Lower half and chassis of a robot lawn mower's sealed case. x is across, y rearward, z above ground.
- Lid joint at z 155, tight against water jets.
- Front axle bracket under z 124: M5 at x ±36, y −14 and 34.
- Rear axle brackets on upright faces at x ±145.5: M5 on a 44 mm square round y 397, z 100. A tyre may push 209 N sideways at the ground.
- Cutting deck at y 195: bellows seat 98 wide, facing down at z 132, with a 78 throat and six M3 on radius 43.6. Upright 8 mm rods at (±68, 195) and (0, 302), from z 107.
- Battery 140 × 72 × 62, from below, round y 396.
- Inside, freely placed: drive board 262 × 158, computer 122 × 56, lift motor at y 272.
- Outside: nose on two 4.2 mm thread-forming screws from ahead at x ±33, z 139, seated at y −45; side frames on four from below at x ±137, y 142 and 268, seated at z 85.3.
- Through the walls: five M16 panel sockets; an M12 vent, distance sensor and main switch in the floor; behind each rear axle bracket a motor lead at y 397, z 100, in a grommet for a 14 mm hole and a 3.5 mm wall.
- Front wheels sweep 82 mm round (±198, 4) below z 145, and the rocking front axle everything beyond x ±86 ahead of y 45; rear tyres begin at x ±173.
- 30,000 a year.

One piece has to seal, carry the axles and hold everything inside, so I mould it in PP-GF30, which is stiff and hardly takes up water. The general wall is 3.5 mm. The mould opens upright, walls lean 1.5°, and slides form the holes in the sides and front.

The plan is 136 mm wide between the front wheels and 292 mm behind them. The floor steps from z 124 over the front axle to 104, and to 60 under the battery. Round the deck it rises into a dome, which leaves the folded bellows 28 mm when the deck is up against the floor.

The kerb load is 209 N × 100 mm = 20.9 N m, or 238 N on each of two M5 screws 44 mm from the other pair, plus 52 N if the push is outward. They pass right through the wall, and a pad makes the leaning wall upright there. At the motor lead's hole the pad alone would make the wall 4.4 mm thick, 0.9 mm too much for the grommet to snap in. So the pad has a recess round that hole, 20 mm across and 0.9 mm deep, which leaves 3.5 mm; the same slide forms it. The rods are pressed 13 mm deep into bosses. A 4.5 mm flange with 16 screw ears carries the lid, beside a groove 2.2 mm deep for a cord seal.

The part in CadQuery (millimetres):

```python
"""Tub."""

import math
import cadquery as cq

THICK_WALL = 3.5
RIB = 2
DRAFT = 1.5
FINE_DRAFT = 0.7
THICK_COVE = THICK_WALL / 2
ROOT = 0.6  # radius at the roots of ribs and bosses
BOSS = 8.4
PILOT = 3.3
SMALL_BOSS = 6
SMALL_PILOT = 2.3
GROMMET_HOLE = 14
GROMMET_RECESS = (20, 0.9)  # diameter and depth; it thins the axle pad to the wall that the grommet fits
SOCKET_HOLE = 16.3
FLOOR_HOLE = 12.3
REAR_Y = 397
REAR_R = 100
DECK_Y = 195
FRAME_FEET, FRAME_FOOT_X, FRAME_FOOT_Z = (142, 268), 137, 85.3
NOSE_SCREWS = [(-33, 139), (33, 139)]
CASE = [(68, -32, 12), (68, 64, 9), (146, 64, 16), (146, 440, 30), (100, 492, 25)]
SEAM = 155
FLANGE = 7
FLANGE_T = 4.5
NECK_Z, FLOOR_Z, BAY_Z = 124, 104, 60
CASE_ROUND, STEP_COVE, STEP_ROUND = THICK_COVE + THICK_WALL, 3, 7  # outside radii of the case's edges, and at the head and the foot of the floor's steps
TUB_FLOOR = [(-60, NECK_Z), (58, NECK_Z, STEP_COVE), (70, FLOOR_Z, STEP_ROUND), (336, FLOOR_Z, STEP_COVE), (340, BAY_Z, STEP_ROUND), (452, BAY_Z, STEP_ROUND),
             (456, FLOOR_Z, STEP_COVE), (520, FLOOR_Z)]
SEAL_GROOVE = (0.2, 4.2)
SEAL_DEPTH = 2.2
EAR = 12
EARS = [(s * x, y) for s in (-1, 1) for x, y in ((46, -43), (118, 54.5), (157, 110), (157, 185), (157, 260), (157, 345), (131.3, 473.2), (50, 503))]
DOME_R, DOME_Z, THROAT_R = 54.5, 135.5, 39
FLOOR_SOCKETS, SIDE_SOCKET, NOSE_SOCKET = [(104, 86), (-104, 86)], (215, 128), (0, 139)
NUT_ROOM = 22.4  # the corner under the nose's socket is relieved for its nut
VENT_AT, LIFT_SENSOR, MAIN_SWITCH = (122, 296), (-30, 473), (30, 473)
SOCKET_POSTS, SOCKET_POST_Z = [(134, 318), (-134, 318)], 116.5
AXLE_PAD_X = 145.5
AXLE_BOLT = 22
BRACKET_SCREWS = [(x, y) for x in (-36, 36) for y in (-14, 34)]
COMPUTER_Y, COMPUTER_Z = 105, 119
COMPUTER_SCREWS = [(x, COMPUTER_Y + y) for x in (-55, 55) for y in (-22, 22)]
BATTERY, BATTERY_Y = (140, 72, 62), 396
HATCH_OPENING = (164, 74.4)
HATCH_RIB_X, HATCH_RIB_Y = 32, 33
HATCH_SCREWS = [(s * x, BATTERY_Y + t * y) for s in (-1, 1) for t in (-1, 1) for x, y in ((HATCH_RIB_X, 47), (93, HATCH_RIB_Y))]
STRAP_Z = 127.5
STRAP_SCREWS = [(0, 324), (0, 467)]
BOARD_Y = 395
BOARD_Z = 138
BOARD_SCREWS = [(s * x, BOARD_Y + y) for s in (-1, 1) for x, y in ((108, -73.5), (70, 72))]
BOARD_RESTS = [(s * x, y) for s in (-1, 1) for x, y in ((45, 320), (111, 459))]
NOSE_SEAT = CASE[0][1]
NOSE_BOSS_Y = -45
BELLOWS_SCREW_R = 43.6
LIFT_Y = 272
LIFT_PLATE_Z = 142
ROD_X = 68
ROD_D = 8
ROD_FOOT = 107
ROD_SEAT = 13
RODS = [(-ROD_X, DECK_Y), (ROD_X, DECK_Y), (0, LIFT_Y + 30)]
LIFT_POSTS = [(-31, LIFT_Y), (31, LIFT_Y)]


def lean(height, angle=DRAFT):
    """How far a drafted wall moves over that height."""
    return abs(height) * math.tan(math.radians(angle))


def polar(r, angle):
    return r * math.cos(math.radians(angle)), r * math.sin(math.radians(angle))


def whole(half):
    return [*half, *[(-p[0], *p[1:]) for p in reversed(half) if p[0]]]


def oblong(u0, u1, v0, v1, r=0):
    return [(u0, v0, r), (u1, v0, r), (u1, v1, r), (u0, v1, r)]


def moved(points, du, dv):
    return [(p[0] + du, p[1] + dv, *p[2:]) for p in points]


def closed(line, v):
    """An open line, closed by a level edge at v."""
    return [*line, (line[-1][0], v), (line[0][0], v)]


def point(u, v, level, axis):
    return cq.Vector(*{"x": (level, u, v), "y": (u, level, v), "z": (u, v, level)}[axis])


def sketch(points, level=0, axis="z", inset=0):
    """An outline with rounded corners, square to the axis, its edges moved in by inset."""
    flat = [cq.Vector(p[0], p[1]) for p in points]
    hand = math.copysign(1, sum(a.cross(b).z for a, b in zip(flat, flat[1:] + flat[:1])))
    corners = []
    for k, p in enumerate(flat):
        a, b = (p - flat[k - 1]).normalized(), (flat[(k + 1) % len(flat)] - p).normalized()
        turn = math.atan2(a.cross(b).z, a.dot(b))
        p = p + cq.Vector(-a.y - b.y, a.x + b.x) * (hand * inset / (1 + a.dot(b)))
        if len(points[k]) > 2 and points[k][2]:
            r = max(points[k][2] - inset * hand * math.copysign(1, turn), 0.3)
            reach = r * math.tan(abs(turn) / 2)
            corners.append([p - a * reach, p + (b - a).normalized() * (r / math.cos(turn / 2) - r), p + b * reach])
        else:
            corners.append([p])
    corners = [[point(p.x, p.y, level, axis) for p in c] for c in corners]
    edges = []
    for c, following in zip(corners, corners[1:] + corners[:1]):
        if len(c) == 3:
            edges.append(cq.Edge.makeThreePointArc(*c))
        if (c[-1] - following[0]).Length > 1e-5:
            edges.append(cq.Edge.makeLine(c[-1], following[0]))
    return cq.Wire.assembleEdges(edges)


def levels(points, rows, axis="z", inset=0):
    """The sections of a drafted or bevelled body."""
    return [sketch(points, level, axis, own + inset) for level, own in rows]


def drafted(points, wide, narrow, axis="z", inset=0, angle=DRAFT):
    """Two sections: the outline at the level wide, and drawn in by the draft at narrow."""
    return levels(points, [(wide, 0), (narrow, lean(narrow - wide, angle))], axis, inset)


def spun(profile):
    """A round piece from half its section, as rows (radius, z)."""
    return cq.Workplane("XZ").polyline(profile).close().revolve(360, (0, 0, 0), (0, 1, 0))


def rod(d, a, b):
    return cq.Solid.makeCylinder(d / 2, abs(b - a), cq.Vector(0, 0, min(a, b)))


def post(d, tip, root, angle=FINE_DRAFT):
    """A boss or pin of diameter d at its tip, thicker toward its root."""
    return spun([(0, tip), (d / 2, tip), (d / 2 + lean(root - tip, angle), root), (0, root)]).val()


def pilot(d, mouth, end):
    """A cored hole with a lead-in, narrower toward its end."""
    way = math.copysign(1, end - mouth)
    return spun([(0, mouth), (d / 2 + 0.4, mouth), (d / 2, mouth + 0.6 * way), (d / 2 - lean(end - mouth, 0.55), end), (0, end)]).val()


def block(x0, x1, y0, y1, z0, z1):
    return cq.Solid.makeBox(x1 - x0, y1 - y0, z1 - z0, cq.Vector(x0, y0, z0))


def at(points, solid, axis="z"):
    """Copies of a round feature at those points."""
    return [solid.moved(cq.Location(cq.Plane(point(u, v, 0, axis), point(1, 0, 0, axis), point(0, 0, 1, axis)))) for u, v in points]


def group(solids):
    """Several solids on one workplane."""
    return cq.Workplane("XY").newObject(solids)


def wall_rib(a, b, tip, root, t=RIB, axis="z"):
    """A drafted rib from a to b, t thick at its tip."""
    n = cq.Vector(a[1] - b[1], b[0] - a[0]).normalized() * (t / 2)
    points = [(a[0] + n.x, a[1] + n.y), (a[0] - n.x, a[1] - n.y), (b[0] - n.x, b[1] - n.y), (b[0] + n.x, b[1] + n.y)]
    return cq.Solid.makeLoft(levels(points, [(tip, 0), (root, -lean(root - tip, 0.6))], axis), True)


def across(points, axis, inset=0, reach=600):
    """An outline drawn right through the mower along the axis."""
    return cq.Solid.extrudeLinear(sketch(points, -reach, axis, inset), [], point(0, 0, 2 * reach, axis))


def creases(body, where, hollow=False):
    """The sharp outside edges whose middle p passes the test where(p); with hollow, the inside corners."""
    part, found = body.val(), []
    for edge in part.Edges():
        p = edge.positionAt(0.5)
        if not where(p):
            continue
        faces = edge.ancestors(part, "Face").Faces()
        if len(faces) != 2:
            continue
        a, b = [face.normalAt(p) for face in faces]
        if math.degrees(a.getAngle(b)) > 15:
            # a short step from the edge into the first face
            step = a.cross(edge.tangentAt(0.5)).normalized() * 0.02
            if cq.Vertex.makeVertex(*(p + step).toTuple()).distance(faces[0]) > 0.01:
                step = step * -1
            if (step.dot(b) > 0) == hollow:
                found.append(edge)
    return found


AXLE_BOLTS = [(x, y) for x in (-AXLE_BOLT, AXLE_BOLT) for y in (-AXLE_BOLT, AXLE_BOLT)]


def tub_body(d):
    r, top = DOME_R - THICK_WALL + d, DOME_Z - THICK_WALL + d
    dome = spun([(0, top), (r, top), (r + lean(top - 90, 2), 90), (0, 90)]).edges(">Z").fillet(THICK_COVE + d)
    case = cq.Solid.makeLoft(levels(whole(CASE), [(SEAM + d, -lean(d)), (40, lean(SEAM - 40))], inset=d), True)
    body = cq.Workplane(obj=case).intersect(across(closed(TUB_FLOOR, 300), "x", d)).cut(dome.translate((0, DECK_Y, 0)))
    return body.newObject(creases(body, lambda p: p.z < SEAM - 1)).fillet(CASE_ROUND - d)


def tub_wall(z, outer):
    """Where the inside of a tub wall lies at height z, from its outside at the seam."""
    return outer - math.copysign(THICK_WALL + lean(SEAM - z), outer)


AXLE_SCREWS = [(REAR_Y + y, REAR_R + z) for y, z in AXLE_BOLTS]
SEAT = 7.5
FRAME_FOOT_POINTS = [(s * FRAME_FOOT_X, y) for s in (-1, 1) for y in FRAME_FEET]
BELLOWS_SCREWS = [polar(BELLOWS_SCREW_R, a) for a in range(0, 360, 60)]
OPENING_PLAN = oblong(-HATCH_OPENING[0] / 2, HATCH_OPENING[0] / 2, BATTERY_Y - HATCH_OPENING[1] / 2, BATTERY_Y + HATCH_OPENING[1] / 2, 6)


def seal_groove(plan, z):
    """The groove for a seal, sunk from the level z outside the plan."""
    outer = cq.Solid.makeLoft(drafted(plan, z, z - SEAL_DEPTH, inset=-SEAL_GROOVE[1], angle=3), True)
    inner = cq.Solid.makeLoft(drafted(plan, z - SEAL_DEPTH, z, inset=-SEAL_GROOVE[0], angle=3), True)
    return cq.Workplane(obj=outer).cut(inner)


def battery_way():
    return cq.Solid.makeLoft(drafted(OPENING_PLAN, 100, BAY_Z, angle=0.6), True)


def tub_side_holes(s):
    return at(AXLE_SCREWS, rod(5.5, s * 139, s * 150), "x") + at([(REAR_Y, REAR_R)], rod(GROMMET_HOLE, s * 139, s * 150), "x") + at(
            [SIDE_SOCKET], rod(SOCKET_HOLE, s * 139, s * 150), "x") + at([(REAR_Y, REAR_R)], rod(GROMMET_RECESS[0], s * (AXLE_PAD_X - GROMMET_RECESS[1]), s * 150), "x")


def tub_front_holes():
    return at(NOSE_SCREWS, pilot(PILOT, NOSE_BOSS_Y, NOSE_SEAT - 0.5), "y") + at([NOSE_SOCKET], rod(SOCKET_HOLE, -36, -26), "y")


WALL_OUT, WALL_DOWN = polar(1, -DRAFT)  # the tub's walls look a little downward
NOSE = cq.Plane((NOSE_SOCKET[0], NOSE_SEAT + lean(SEAM - NOSE_SOCKET[1]), NOSE_SOCKET[1]), (0, WALL_DOWN, WALL_OUT), (0, -WALL_OUT, WALL_DOWN))

floor, side = FLOOR_Z + THICK_WALL, CASE[2][0]
posts = [(COMPUTER_SCREWS, COMPUTER_Z), (LIFT_POSTS, LIFT_PLATE_Z), (STRAP_SCREWS, STRAP_Z), (BOARD_SCREWS, BOARD_Z)]
x, y = BATTERY[0] / 2 + 0.5, BATTERY[1] / 2 + 0.5

# the room inside the tub
room = tub_body(THICK_WALL).cut(group(
    [p for points, top in posts for p in at(points, post(BOSS, top, FLOOR_Z))] + at(RODS, post(14, ROD_FOOT + ROD_SEAT, FLOOR_Z))
    + at(BOARD_RESTS, post(4, BOARD_Z, FLOOR_Z, 1)) + at(SOCKET_POSTS, post(SMALL_BOSS + 1, SOCKET_POST_Z, FLOOR_Z))))
ribs = [wall_rib((u, BATTERY_Y + s * y), (u, BATTERY_Y + s * 70), 92, 50) for u in (-HATCH_RIB_X, HATCH_RIB_X) for s in (-1, 1)]
ribs += [wall_rib((s * x, BATTERY_Y + v), (s * 150, BATTERY_Y + v), 70, 50) for v in (-HATCH_RIB_Y, HATCH_RIB_Y) for s in (-1, 1)]
ribs += [wall_rib((s * 76, v), (s * 150, v), floor + 9, FLOOR_Z) for v in (150, 240) for s in (-1, 1)]
ribs += [wall_rib((u, -40), (u, 74), NECK_Z + 12, FLOOR_Z) for u in (-52, 52)]
room = room.cut(group(ribs + at(HATCH_SCREWS, post(BOSS, BAY_Z + 13.5, BAY_Z))))
room = room.newObject(creases(room, lambda p: p.z < SEAM - 1)).fillet(ROOT)
room = room.union(cq.Workplane(NOSE).workplane(offset=-THICK_WALL - 4).circle(NUT_ROOM / 2).extrude(4))
for s in (-1, 1):
    room = room.cut(group([block(*sorted((s * tub_wall(z - SEAT, side), s * side)), v - SEAT, v + SEAT, z - SEAT, z + SEAT) for v, z in AXLE_SCREWS]))

# the outside, with its flange, bosses and axle pads
tub = tub_body(0).union(cq.Workplane(obj=cq.Solid.makeLoft(drafted(whole(CASE), SEAM, SEAM - FLANGE_T, inset=-FLANGE), True)))
tub = tub.newObject(creases(tub, lambda p: p.z > DOME_Z, hollow=True)).fillet(THICK_COVE)
tub = tub.union(group(at(EARS, post(EAR + 0.8, SEAM - FLANGE_T, SEAM, DRAFT)) + at(EARS, post(BOSS, SEAM - 15, SEAM - 1))
                      + at(FRAME_FOOT_POINTS, post(BOSS, FRAME_FOOT_Z, FLOOR_Z + 1))))
for s in (-1, 1):
    tub = tub.union(cq.Workplane("YZ", origin=(s * AXLE_PAD_X, REAR_Y, REAR_R)).rect(62, 62).extrude(-s * 2.5).edges("|X").fillet(6))
tub = tub.union(group(at(NOSE_SCREWS, post(BOSS, NOSE_BOSS_Y, NOSE_SEAT + 2), "y")
                      + [wall_rib((u, v - 8), (u, v + 8), NOSE_BOSS_Y, NOSE_SEAT + 2, axis="y") for u, v in NOSE_SCREWS]))
tub = tub.cut(room).cut(seal_groove(whole(CASE), SEAM)).cut(battery_way())

holes = [p for points, top in posts for p in at(points, pilot(PILOT, top, floor + 0.5))] + at(EARS, pilot(PILOT, SEAM, SEAM - 13)) + at(FRAME_FOOT_POINTS,
        pilot(PILOT, FRAME_FOOT_Z, FLOOR_Z - 0.5))
holes += at(RODS, rod(ROD_D - 0.09, ROD_FOOT, ROD_FOOT + ROD_SEAT + 1)) + at(BRACKET_SCREWS, rod(5.5, NECK_Z - 1, NECK_Z + 4)) + at([(0, DECK_Y)],
        rod(2 * THROAT_R, DOME_Z - 4, DOME_Z + 1)) + at(moved(BELLOWS_SCREWS, 0, DECK_Y), rod(3.4, DOME_Z - 4, DOME_Z + 1))
holes += at(FLOOR_SOCKETS, rod(SOCKET_HOLE, FLOOR_Z - 1, floor + 1)) + at([VENT_AT, LIFT_SENSOR, MAIN_SWITCH], rod(FLOOR_HOLE, FLOOR_Z - 1, floor + 1))
holes += at(HATCH_SCREWS, pilot(PILOT, BAY_Z, BAY_Z + 11)) + at(SOCKET_POSTS, pilot(SMALL_PILOT, SOCKET_POST_Z, floor + 0.5))

result = tub.cut(group(holes + tub_side_holes(1) + tub_side_holes(-1) + tub_front_holes()))
```
